Three small windows serve a vacuum chamber: laser in, laser out and a view along the molecular beam. Each is bought as fused silica sealed in a thin nickel-alloy sleeve. Design the part that carries one on a CF40 port.

- Datum: the sealing face towards the port. The port has a recess 48.3 wide, a knife edge 41.9 across and six 1/4-28 threads on a circle of 58.7. The gasket is copper, 2 thick; each edge bites 0.3.
- The sleeve's neck is 33 outside with a 1 mm wall, open towards the chamber. A collar 36.1 across starts 3.8 from the neck's end. The glass lies 7.8 to 10.8 from the neck's end and should not stand out at the back.
- Air pushes the unit inwards with 86 N.
- Neither joining nor bolting may strain the glass.
- 1e-9 mbar, no trapped gas, 120 °C bake, helium leak test.
- With three to a chamber, 150 are needed a year.

The glass must be spared both the heat of joining and the strain of bolting, so the sleeve is welded at its far end, 7.8 from the glass, and stands clear of the flange around the glass.

The flange is turned from 304L, 70 across and 12.7 thick. The neck slides into a 33.1 bore and ends flush with a lip 1 thick. Lip and sleeve have the same wall, so their edges melt together evenly. A groove 2 wide frees the last 1.5 of the lip, which keeps the heat from draining into the thick flange. The weld is on the vacuum side, so the gap behind it opens to air and traps no gas.

The collar stops on a step 5.5 from the sealing face. That sets the depth for welding and takes the 86 N of air load. Beyond the step the bore widens to 40.1, which leaves 2 all round the sleeve, and the glass ends 0.2 inside the back.

Two shallow radial grooves lead helium to the gasket.

The part in FreeCAD (millimetres):

```python
"""Medium window flange."""

import FreeCAD as App
import Part
from FreeCAD import Vector
from math import radians, tan


class UNF_1_4:  # 1/4-28
    clear = 6.7


class CF40:
    d = 70
    thick = 12.7
    circle = 58.7
    bolts = 6
    thread = UNF_1_4
    wall = 48.3
    tip = 41.9


KNIFE_DEPTH, RECESS_DEPTH = 0.65, 1.2
KNIFE_SLOPE, KNIFE_STEEP = 20, 60  # air side and vacuum side, from the face
KNIFE_ROOT = 0.5  # flat between the air side and the recess wall
FLANGE_CHAMFER = 0.5
MARK_W, MARK_DEPTH = 1.2, 0.35  # vee groove round each rim
LEAK_GROOVE_W, LEAK_GROOVE_DEPTH = 2, 0.6  # for the helium probe; its cutter stays above the knife tip
HOLE_CHAMFER = 0.3


class MEDIUM_WINDOW:
    cf = CF40
    d = 34


SLEEVE_WALL, SLEEVE_LEDGE, SEAT_PLAY = 1, 1.5, 0.05
WELD_SINK, SLEEVE_SEAT, SLEEVE_RELIEF = 1.7, 5.5, 2  # from the sealing face to the weld and to the sleeve's collar; room round the sleeve
TREPAN_W, TREPAN_FLOOR = 2, 3.2  # the groove that leaves a weld lip as thin as the sleeve
ORIGIN, AXIS_Z = Vector(0, 0, 0), Vector(0, 0, 1)


def section(*points):
    """A closed outline of (radius, height) in the XZ plane."""
    corners = [Vector(r, 0, z) for r, z in points]
    return Part.Face(Part.makePolygon(corners + corners[:1]))


def band(inner, outer, low, high):
    """The section of a plain ring, by its radii."""
    return section((inner, low), (outer, low), (outer, high), (inner, high))


def knife_profile(cf):
    """A gasket recess with its knife edge, as (radius, depth below the face)."""
    wall, tip = cf.wall / 2, cf.tip / 2
    at_wall = KNIFE_DEPTH + (wall - KNIFE_ROOT - tip) * tan(radians(KNIFE_SLOPE))
    foot = tip - (RECESS_DEPTH - KNIFE_DEPTH) / tan(radians(KNIFE_STEEP))
    return [(0, 0), (wall, 0), (wall, at_wall), (wall - KNIFE_ROOT, at_wall), (tip, KNIFE_DEPTH), (foot, RECESS_DEPTH), (0, RECESS_DEPTH)]


def leak_groove(cf):
    """The cutter of one leak groove, along +x from the recess wall out past the rim."""
    start, end, half = cf.wall / 2, cf.d - cf.wall / 2, LEAK_GROOVE_W / 2
    round_end = Part.Arc(Vector(start, half, 0), Vector(start - half, 0, 0), Vector(start, -half, 0)).toShape()
    sides = Part.makePolygon([Vector(start, -half, 0), Vector(end, -half, 0), Vector(end, half, 0), Vector(start, half, 0)])
    outline = Part.Wire([round_end] + sides.Edges)
    return Part.Face(outline).extrude(Vector(0, 0, LEAK_GROOVE_DEPTH))


def blank_flange(cf):
    """A ConFlat blank with its sealing face on z = 0."""
    rim, middle = cf.d / 2, cf.thick / 2
    flange = Part.makeCylinder(rim, cf.thick)
    flange = flange.makeChamfer(FLANGE_CHAMFER, [e for e in flange.Edges if isinstance(e.Curve, Part.Circle)])
    mark = section((rim, middle - MARK_W / 2), (rim, middle + MARK_W / 2), (rim - MARK_DEPTH, middle))
    flange = flange.cut(mark.revolve(ORIGIN, AXIS_Z, 360))
    flange = flange.cut(section(*knife_profile(cf)).revolve(ORIGIN, AXIS_Z, 360))
    hole = Part.makeCylinder(cf.thread.clear / 2, cf.thick + 2, Vector(cf.circle / 2, 0, -1))
    for i in range(cf.bolts):
        flange = flange.cut(hole.rotated(ORIGIN, AXIS_Z, i * 360 / cf.bolts))
    groove = leak_groove(cf)
    for i in range(2):
        flange = flange.cut(groove.rotated(ORIGIN, AXIS_Z, 180 / cf.bolts + i * 180))
    return flange.removeSplitter()


def sleeve_radius(window):
    return window.d / 2 + SEAT_PLAY + SLEEVE_WALL


def neck_radius(window):
    """The outside of the sleeve's welded end."""
    return window.d / 2 - SLEEVE_LEDGE + SLEEVE_WALL


window = MEDIUM_WINDOW

bore = neck_radius(window) + SEAT_PLAY
lip = bore + SLEEVE_WALL
flange = blank_flange(window.cf)
flange = flange.cut(Part.makeCylinder(bore, window.cf.thick + 2, Vector(0, 0, -1)))
flange = flange.cut(Part.makeCylinder(sleeve_radius(window) + SLEEVE_RELIEF, window.cf.thick, Vector(0, 0, SLEEVE_SEAT)))
seat_edges = [
    e for e in flange.Edges
    if isinstance(e.Curve, Part.Circle)
    and abs(e.Curve.Radius - bore) < 0.001
    and abs(e.Curve.Center.z - SLEEVE_SEAT) < 0.001
]
flange = flange.makeChamfer(HOLE_CHAMFER, seat_edges)
flange = flange.cut(Part.makeCylinder(lip, WELD_SINK))
flange = flange.cut(band(lip, lip + TREPAN_W, 0, TREPAN_FLOOR).revolve(ORIGIN, AXIS_Z, 360))

result = flange.removeSplitter()
Part.show(result)
```
